Keep dust, chips and oil mist out of a gripper's finger guide, 90 cycles a minute; 1,500 covers a year.

Heights are from the flange you sit on. The metal block is 54 x 21.6 mm with 1 mm corners, from 2 to 13 mm; below it a groove 2 mm deep runs all round. Two fingers, centred 9.75 mm either side of the middle, each move 7.25 mm outwards. Each has an 8 mm neck from 12.5 mm, a 10 mm knob at 25 to 27 mm, and a 5 x 8 mm tip above. From 28 mm up the tips must be bare for jaws. Between the fingers a cam, 11.5 x 7 mm at its nose, rises to 17.45 mm when they open.

At the lowest air pressure a finger can spare about 5 N. Outside limits: 65 x 28 mm. It must come off by hand.

The cover has to follow 7.25 mm of finger travel for very little force, so the rubber must fold rather than stretch. I press it in chloroprene of 40 Shore A, which stands oil mist, in a mould that parts on the rim and has a loose core in each collar. With a fixed core the mould would lock: between the fingers the fold's foot leans in under the collar, so the steel that forms the moat and the steel inside the collar overlap by up to about 0.5 mm.

The walls are 1 mm thick. Round each finger a moat 8.1 mm deep forms a fold of 0.85 mm, the thinnest our mould fills; the depth makes up for the thickness. I estimate 2.2 N a finger at full travel, to be tested, as is its life. The moat is wider on the outer side, where the finger goes. Between the fingers its floor rises over the cam, with only 0.1 mm to spare as moulded.

A lip, 0.4 mm tight on each side, snaps into the block's groove. Each collar buttons over the knob and grips the neck below with a 7.2 mm bead.

The model, in build123d:

```python
"""Dust cover. Its origin is on the flange, but the constants in _Z and _END count from the gripper's rear, 40 mm below."""

from build123d import *

CLOSED_GAP = 14.5
STEM_L = 38.5
BODY_T = 23.6
BAR_W = 54
FLANGE_T = 1.5
COVER_Z = STEM_L + FLANGE_T
BAR_T = 21.6
BAR_R = 1
LIP_W, LIP_DEPTH = 2, 2  # groove for the cover's lip
TIP_T = 5
TIP_W = 8
FINGER_X = (CLOSED_GAP + TIP_T) / 2
NECK_D = 8
KNOB_D = 10
KNOB_Z = 65
KNOB_END = 67
COVER_W, COVER_END, COVER_R, COVER_FRONT_R = 56, 63, 1.3, 0.8
RIM_PROUD, RIM_L, RIM_R, RIM_BLEND = 0.2, 1.6, 1.3, 0.8
COLLAR_D, COLLAR_WAIST_D, COLLAR_END, COLLAR_R = 13.4, 12.6, 68, 0.9
CREST_D, CREST_END, CREST_R = 15.2, 64.2, 1.1
TROUGH_X, TROUGH_L, TROUGH_W, TROUGH_RIM_R = 13.3, 24, 18.4, 0.7  # the crest stays inside this rim over the whole stroke
TROUGH_Z, TROUGH_FLOOR_X, TROUGH_FLOOR_L, TROUGH_FLOOR_W = 54.9, 12, 21.4, 17.8
SKIRT_X, SKIRT_L, SKIRT_W = 12.5, 15.6, 14.4  # the foot of the fold's inner leg, which swings under the crest
DOME_Z, DOME_D, DOME_FOOT_D, DOME_R = 58.4, 13, 20, 2  # between the fingers the trough's floor rises over the cam's nose
FOLD_T, FOLD_R = 0.85, 0.6  # the thinnest that the mould fills; the fold is deep to make up for it, and takes 2.2 N a finger at full stroke
FRONT_T, BEND_R = 1, 0.25  # the front wall; the radius inside its edge and inside the crest
LIP_STRETCH, COLLAR_STRETCH, TIP_STRETCH = 0.4, 0.4, 0.2  # a side
ON_BASE = (Align.CENTER, Align.CENTER, Align.MIN)
UNDER = (Align.CENTER, Align.CENTER, Align.MAX)


def half_section(*corners):
    """The outline of a round piece, from (diameter, z) corners."""
    with BuildSketch(Plane.XZ) as section:
        Polygon(*[(d / 2, z) for d, z in corners], align=None)
    return section.sketch


def under_fold(grown):
    """What lies under the trough's floor, with the dome for the cam; less by a wall."""
    high, low, foot = DOME_Z - COVER_Z, TROUGH_Z - COVER_Z, DOME_FOOT_D / 2
    with BuildPart() as under:
        with BuildSketch(Plane.XZ) as section:
            Polygon((-COVER_W, 0), (COVER_W, 0), (COVER_W, low), (foot, low), (DOME_D / 2, high), (-COVER_W, high), align=None)
            fillet(section.vertices().filter_by_position(Axis.X, 0, foot), DOME_R)
            if grown:
                offset(amount=-grown)
            split(bisect_by=Plane.YZ)
        revolve()
    return under.part


def fold(grown):
    """The moat round the +X collar, narrow inward and wide outward as the closed fingers leave it; grown by a wall."""
    floor, front = Plane.XY.offset(TROUGH_Z - COVER_Z - FRONT_T), Plane.XY.offset(COVER_END - COVER_Z)
    with BuildPart() as moat:
        for plane, x, length, width in ((floor, TROUGH_FLOOR_X, TROUGH_FLOOR_L, TROUGH_FLOOR_W), (front, TROUGH_X, TROUGH_L, TROUGH_W)):
            with BuildSketch(plane):
                with Locations((x, 0)):
                    Ellipse(length / 2 + grown, width / 2 + grown)
        loft()
        with BuildSketch(floor):
            with Locations((SKIRT_X, 0)):
                Ellipse(SKIRT_L / 2 - grown, SKIRT_W / 2 - grown)
        with BuildSketch(front):
            with Locations((FINGER_X, 0)):
                Circle(CREST_D / 2 - grown)
        loft(mode=Mode.SUBTRACT)
        add(under_fold(grown), mode=Mode.SUBTRACT)
        fillet(moat.edges(Select.NEW), FOLD_R + grown)
    return moat.part


def collar():
    """A collar on the crest of its fold, as a solid."""
    front, crest, top = COVER_END - COVER_Z, CREST_END - COVER_Z, COLLAR_END - COVER_Z
    with BuildPart() as boss:
        revolve(half_section((0, front), (CREST_D, front), (CREST_D, crest), (COLLAR_WAIST_D, crest), (COLLAR_D, top), (0, top)))
        fillet(boss.edges().filter_by(GeomType.CIRCLE).group_by(Axis.Z)[1].sort_by(SortBy.RADIUS)[-1], CREST_R)
        fillet(boss.edges().group_by(Axis.Z)[-1], COLLAR_R)
    return boss.part


def collar_room():
    """The room in a collar: under the crest, through the bead that grips the neck, round the knob and the tip."""
    front, crest, knob, knob_end = (z - COVER_Z for z in (COVER_END, CREST_END - FOLD_T, KNOB_Z, KNOB_END))
    crest_d, bead_d, knob_d = CREST_D - 2 * FOLD_T, NECK_D - 2 * COLLAR_STRETCH, KNOB_D - 2 * COLLAR_STRETCH
    with BuildPart() as room:
        revolve(half_section((0, front), (crest_d, front), (crest_d, crest), (bead_d, crest), (bead_d, knob), (knob_d, knob), (knob_d, knob_end), (0, knob_end)))
        fillet(room.edges().filter_by(GeomType.CIRCLE).group_by(Axis.Z)[1], BEND_R)
        with Locations((0, 0, knob_end)):
            Box(TIP_T - 2 * TIP_STRETCH, TIP_W - 2 * TIP_STRETCH, COLLAR_END - KNOB_END, align=ON_BASE)
    return room.part


def cover_outside():
    """The dust cover as a solid. Origin: the middle of its rear face."""
    with BuildPart() as outside:
        for z, proud in ((0, RIM_PROUD), (RIM_L, RIM_PROUD), (RIM_L + RIM_BLEND, 0), (COVER_END - COVER_Z, 0)):
            with BuildSketch(Plane.XY.offset(z)):
                RectangleRounded(COVER_W + 2 * proud, BODY_T + 2 * proud, COVER_R + proud)
        loft(ruled=True)
        fillet(outside.edges().group_by(Axis.Z)[0], RIM_R)
        fillet(outside.edges().group_by(Axis.Z)[-1], COVER_FRONT_R)
        with PolarLocations(0, 2):
            add(fold(0), mode=Mode.SUBTRACT)
        front = outside.faces().filter_by(Plane.XY).group_by(Axis.Z)[-1].sort_by(SortBy.AREA)[-1]
        fillet(front.inner_wires().edges(), TROUGH_RIM_R)
        with PolarLocations(FINGER_X, 2):
            add(collar())
    return outside.part


def cover_inside():
    """The room in the dust cover, open at the lip and at both fingertips."""
    with BuildPart() as room:
        with BuildSketch():
            RectangleRounded(BAR_W - 2 * LIP_DEPTH - 2 * LIP_STRETCH, BAR_T - 2 * LIP_DEPTH - 2 * LIP_STRETCH, BAR_R)
        extrude(amount=LIP_W)
        with BuildSketch(Plane.XY.offset(LIP_W)):
            RectangleRounded(BAR_W, BAR_T, BAR_R)
        extrude(amount=COVER_END - FRONT_T - COVER_Z - LIP_W)
        fillet(room.edges().group_by(Axis.Z)[-1], BEND_R)
        with Locations((FINGER_X, 0, COVER_END - COVER_Z), (-FINGER_X, 0, COVER_END - COVER_Z)):
            Cylinder(CREST_D / 2, FRONT_T, align=UNDER)
        with PolarLocations(0, 2):
            add(fold(FOLD_T), mode=Mode.SUBTRACT)
        with PolarLocations(FINGER_X, 2):
            add(collar_room())
    return room.part


with BuildPart() as cover:
    add(cover_outside())
    add(cover_inside(), mode=Mode.SUBTRACT)

result = cover.part
```
